- A hand turns this a quarter turn to latch the clear door of a laboratory vacuum chamber.
- Datum: the handle's underside, on the shaft's axis.
- Shaft: 9.94 mm in diameter, reaching 14 mm into the handle, with a 3 mm cross hole 9 mm up for a spring pin 30 mm long.
- A fixed flange, 36 mm across, lies 0.7 mm below the underside. It has a curved slot at 14.4 mm mean radius, 3 mm wide and 4.5 mm deep, whose end centres are 150 degrees apart. The handle must stop against both ends. With the door latched, the shaft's cross hole points at one end centre, and the slot runs anticlockwise from there, seen from outside.
- A wave washer, 10.5 x 18 mm, presses on the underside round the shaft.
- Turning takes up to 0.6 N m.
- Gloved hands, detergent, room temperature. Make 300 a year.

Fingers need a bar to turn and the stop needs a strong lug, so I mould both in one piece. Glass-filled nylon is stiff and tough enough for lug and pin hole, and the part is small enough for a modest tool.

The bar is 74 mm long, 18 wide and 11 high, barrel-shaped in plan, on a 32 mm hub. At 0.6 N m, each end needs about 8 N. The pin presses on each side of the inner boss with about 46 N, or 46 / (3 x 2.6) = 6 MPa.

A curved lug, 2.4 mm wide and 4.7 mm long, hangs from the hub's rim and reaches 4 mm into the slot. Its end centres span 62 degrees, which with the rounded ends leaves a quarter turn.

The hub is cored from behind to walls of 2.5 to 3 mm, and the bar to 2.5 mm, so most of the part cools evenly. Only beside the bore are the bar's sides thicker, 9 - 5.1 = 3.9 mm, and they may sink a little there. The inner boss bears on the washer. Bar and cores have 1 degree of draft, the bore half a degree.

CAD program (FreeCAD, mm):

```python
"""Latch handle."""

import math

import FreeCAD as App
import Part
from FreeCAD import Vector

DRAFT = 1
T_BAR, HUB_R, HUB_H = (74, 18, 11), 16, 12
STOP_R = 14.4
STOP_LUG = (2.4, 4.7)
STOP_ARC = 60
CROSS_PIN = 9
RIGHT = Vector(1, 0, 0)
UP = Vector(0, 0, 1)


def inset(height, taper):
    return height * math.tan(math.radians(taper))


def turned(profile):
    points = [Vector(0, r, z) for r, z in profile]
    face = Part.Face(Part.makePolygon(points + points[:1]))
    return face.revolve(Vector(0, 0, 0), UP, 360)


def tapered_disc(r, height, taper, z=0):
    """A round that narrows upwards, or widens with a negative taper."""
    return Part.makeCone(r, r - inset(height, taper), height, Vector(0, 0, z))


def grip_outline(length, width, wall=0, z=0):
    """The barrel-shaped bar's outline in plan, set in by wall."""
    radius = 0.7 * length ** 2 / width
    side, end, r = width / 2 - wall, length / 2 - wall, 3.5 - wall

    # centre of the corner round, and where it meets the barrel side
    y = length / 2 - 3.5
    a = math.asin(y / (radius - 3.5))
    x = (radius - 3.5) * math.cos(a) - (radius - width / 2)
    b = (a + math.pi / 2) / 2
    tx, ty = x + r * math.cos(a), y + r * math.sin(a)
    mx, my = x + r * math.cos(b), y + r * math.sin(b)

    def p(px, py):
        return Vector(px, py, z)

    edges = [
        Part.Arc(p(tx, -ty), p(side, 0), p(tx, ty)),
        Part.Arc(p(tx, ty), p(mx, my), p(x, end)),
        Part.LineSegment(p(x, end), p(-x, end)),
        Part.Arc(p(-x, end), p(-mx, my), p(-tx, ty)),
        Part.Arc(p(-tx, ty), p(-side, 0), p(-tx, -ty)),
        Part.Arc(p(-tx, -ty), p(-mx, -my), p(-x, -end)),
        Part.LineSegment(p(-x, -end), p(x, -end)),
        Part.Arc(p(x, -end), p(mx, -my), p(tx, -ty)),
    ]
    return Part.Wire([e.toShape() for e in edges])


def grip_bar(length, width, height, wall=0):
    """The grip outline drawn up from the top of the hub, with draft."""
    return Part.makeLoft([
        grip_outline(length, width, wall, HUB_H),
        grip_outline(length, width, wall + inset(height, DRAFT), HUB_H + height),
    ], True, True)


def slot_arc(radius, start, end, r, z):
    """A slot of half width r along an arc, between two angles in degrees."""
    def p(rad, angle, along=0):
        t = math.radians(angle)
        return Vector(rad * math.cos(t) - along * math.sin(t),
                      rad * math.sin(t) + along * math.cos(t), z)

    middle = (start + end) / 2
    inner, outer = radius - r, radius + r
    edges = [
        Part.Arc(p(outer, start), p(outer, middle), p(outer, end)),
        Part.Arc(p(outer, end), p(radius, end, r), p(inner, end)),
        Part.Arc(p(inner, end), p(inner, middle), p(inner, start)),
        Part.Arc(p(inner, start), p(radius, start, -r), p(outer, start)),
    ]
    return Part.Wire([e.toShape() for e in edges])


drilled = True

length, width, height = T_BAR
hub = turned([(0, 0), (HUB_R - 0.3, 0), (HUB_R, HUB_H), (HUB_R - 2, HUB_H + 2.5), (0, HUB_H + 2.5)])
grip = grip_bar(length, width, height)
top_edges = [e for e in grip.Edges if e.CenterOfMass.z > HUB_H + height - 0.01]
grip = grip.makeFillet(2, top_edges)
handle = hub.fuse(grip).removeSplitter()

# cored from behind
core = tapered_disc(HUB_R - 2.8, HUB_H, DRAFT).cut(tapered_disc(7.8, HUB_H, -DRAFT))
handle = handle.cut(core)

# pockets in the grip, outside the hub wall and between hub wall and boss
depth = height - 2.5
hollow = grip_bar(length, width, depth, 2.5)
end_pockets = hollow.cut(tapered_disc(HUB_R, depth, -DRAFT, HUB_H))
hub_pockets = hollow.common(tapered_disc(HUB_R - 3.1, depth, DRAFT, HUB_H))
hub_pockets = hub_pockets.cut(tapered_disc(8.1, depth, -DRAFT, HUB_H))
handle = handle.cut(end_pockets).cut(hub_pockets)

# spindle bore
handle = handle.cut(tapered_disc(5.2, HUB_H + height - 2.5, 0.5))

# stop lug
lug_r, lug_h = STOP_LUG[0] / 2, STOP_LUG[1]
lug = Part.makeLoft([
    slot_arc(STOP_R, -1, STOP_ARC + 1, lug_r - inset(lug_h, 0.5), -lug_h),
    slot_arc(STOP_R, -1, STOP_ARC + 1, lug_r, 0),
], True, True)
handle = handle.fuse(lug).removeSplitter()

if drilled:
    handle = handle.cut(Part.makeCylinder(3 / 2, 2 * HUB_R, Vector(-HUB_R, 0, CROSS_PIN), RIGHT))

result = handle
Part.show(result)
```
